- Function: holds a levelling lever down on a block plane's body and lets it swing 8° each way, with no adjustment at assembly.
- Datum: the machined seat under the lever. Below it is an M4 × 0.7 blind thread in cast iron, 8.5 mm deep.
- The lever is 2 mm thick and has a 6.2 mm hole.
- The blade slides over the top, 4.2 mm above the seat, and must not touch.
- When a user forces the lever against its stop with 50 N, the pivot sees about 440 N sideways at half the lever's thickness.
- It goes in from above with a screwdriver, by hand.
- Hidden place, some damp, a little oil.
- Yearly need 20,000.

I want it screwed tight while the lever stays free, so this is a shoulder screw. A 6 mm barrel, 2.2 mm long, sits on the seat and leaves the lever 0.2 mm of float in height and in its hole.

The head is 8.5 mm across and 1.6 mm high. Its top is 3.8 mm above the seat, 0.4 mm under the blade, so the driver slot is only 0.8 mm deep.

Below the barrel a neck 1.1 mm long and 3.5 mm thick lets the thread end short of the shoulder. It needs a plain mouth to stand in, and the body as drawn has none: its M4 thread starts right at the seat and is only 3.24 mm across its crests, so the neck jams in it and the shoulder doesn't seat. The barrel then stops as much as 1.1 mm above the seat, and the head, with only 0.4 mm to spare, can strike the blade. I therefore ask the body's designer to open the hole to 4.3 mm for its first 1.2 mm, before the screw is made. That is 0.1 mm deeper than the neck is long, and leaves the barrel a ring 0.85 mm wide to sit on. The weak section is the root of the first thread that holds, 3.14 mm thick. If the shoulder gave no support at all, 440 N acting 2.2 mm above it would bend it with about 320 MPa. Cold-headed C10C yields at about 340 MPa, so it stands this, but with little to spare. The screw is headed, its thread is rolled, and it is blackened.

CAD program (CadQuery, mm):

```python
"""Lateral pivot."""

import cadquery as cq

LATERAL_T = 2
PIVOT_D = 6
PIVOT_THREAD = 4
PIVOT_L = 7
PIVOT_HEAD_D = 8.5
PIVOT_HEAD_H = 1.6
PIVOT_PITCH = 0.7
PIVOT_NECK = 1.1  # needs a plain mouth in the body's hole, 4.3 across and 1.2 deep
PIVOT_PLAY = 0.2
DRIVER_W = 1.2


def pivot_section(shank):
    top, neck = LATERAL_T + PIVOT_PLAY, PIVOT_THREAD - 0.65 * PIVOT_PITCH
    return [(0, -PIVOT_L), (shank / 2 - 0.4, -PIVOT_L), (shank / 2, 0.4 - PIVOT_L), (shank / 2, -PIVOT_NECK),
            (neck / 2, -PIVOT_NECK), (neck / 2, 0), (PIVOT_D / 2, 0), (PIVOT_D / 2, top),
            (PIVOT_HEAD_D / 2, top), (PIVOT_HEAD_D / 2, top + PIVOT_HEAD_H), (0, top + PIVOT_HEAD_H)]


screw = (
    cq.Workplane("XZ")
    .polyline(pivot_section(PIVOT_THREAD))
    .close()
    .revolve(360, (0, 0, 0), (0, 1, 0))
    .edges(">Z")
    .fillet(0.5)
)

slot = (
    cq.Workplane("XY", origin=(0, 0, LATERAL_T + PIVOT_PLAY + PIVOT_HEAD_H / 2))
    .box(2 * PIVOT_HEAD_D, DRIVER_W, PIVOT_HEAD_H, centered=(True, True, False))
)

result = screw.cut(slot)
```
